An artificial foot for shower and pool is held on by one bolt, reached through a round tunnel in its soft polyurethane sole. Something must close that tunnel.

- The tunnel is 29 mm across. Heights count upward from the closure's outer face, which lies about 6 mm above the floor.
- A groove 0.8 mm deep runs round the tunnel's wall, centred 5.5 mm up. It is 0.8 mm wide at its bottom and 2.4 mm at its mouth.
- The bolt's head begins 25.5 mm up.
- Keep out sand and most of the water, fresh, chlorinated or salt. The bolt has its own seal.
- It stays in during walking, but a workshop can pull it out and refit it without damage to the foam.
- It carries no body weight.
- 300 a year.

The closure has to grip soft foam and still come out, so it is a rubber cup, open below. EPDM stands up to chlorine and salt, and moulding gives the bead and the hollow in one shot.

The cup is 29.5 mm across in a 29 mm tunnel, so its wall is squeezed all round. A 0.8 mm bead at 5.5 mm height drops into the tunnel's groove and holds it. At 12 mm high, it stays well clear of the bolt. The upper edge tapers in by 1 mm to start it in the hole.

The web is 3 mm thick, and the wall grows from 3 mm at the mouth to 3.5 at the web. A tab, 14 x 3.5 mm at its root, hangs from the web inside the hollow and ends level with the face, where pliers can reach it and the floor can't. Pulling it doesn't draw the wall in: the web lies above the bead, so the pull presses the wall between them and turns it slightly outward. The plug comes out because the bead's flanks slope at 45 degrees and the foam gives. The tunnel has to open by 0.8 mm for the bead and 0.25 for the squeezed wall, 1.05 mm a side or 7% of its radius, which soft foam stands. Dry rubber grips those slopes, and the squeezed wall below them keeps water out, so the workshop first presses the wall's edge inward with a blunt blade, bit by bit all round, and runs soapy water in behind it. The tab has 2 degrees of draft, and the hollow widens toward its mouth, so both leave the mould.

The model, in CadQuery:

```python
"""Sole plug. A cup that is open below, with a tab in its hollow to pull it out by."""

import cadquery as cq

LEAD_IN = 0.5
PLUG_D = 29.5
PLUG_H = 12
PLUG_WALL = 3
PLUG_BEAD = 0.8
PLUG_BEAD_AT = 5.5
PLUG_TAB_W, PLUG_TAB_T, PLUG_TAB_DRAFT = 14, 3.5, 2  # the tab in its hollow that it is pulled out by


def plug_bead(r):
    """The bead that keeps the sole plug in, on a wall of radius r."""
    return [(r, PLUG_BEAD_AT - 1.5 * PLUG_BEAD), (r + PLUG_BEAD, PLUG_BEAD_AT - PLUG_BEAD / 2), (r + PLUG_BEAD, PLUG_BEAD_AT + PLUG_BEAD / 2), (r, PLUG_BEAD_AT + 1.5 * PLUG_BEAD)]


def plug_section():
    r, inner, web = PLUG_D / 2, PLUG_D / 2 - PLUG_WALL, PLUG_H - PLUG_WALL
    return [(0, web), (inner - LEAD_IN, web), (inner, 0), (r, 0), *plug_bead(r), (r, PLUG_H - 2), (r - 1, PLUG_H), (0, PLUG_H)]


plug = cq.Workplane("XZ").polyline(plug_section()).close().revolve(360, (0, 0), (0, 1))
tab = (
    cq.Workplane(cq.Plane((0, 0, PLUG_H - PLUG_WALL), (1, 0, 0), (0, 0, -1)))
    .slot2D(PLUG_TAB_W, PLUG_TAB_T)
    .extrude(PLUG_H - PLUG_WALL, taper=PLUG_TAB_DRAFT)
)

result = plug.union(tab)
```
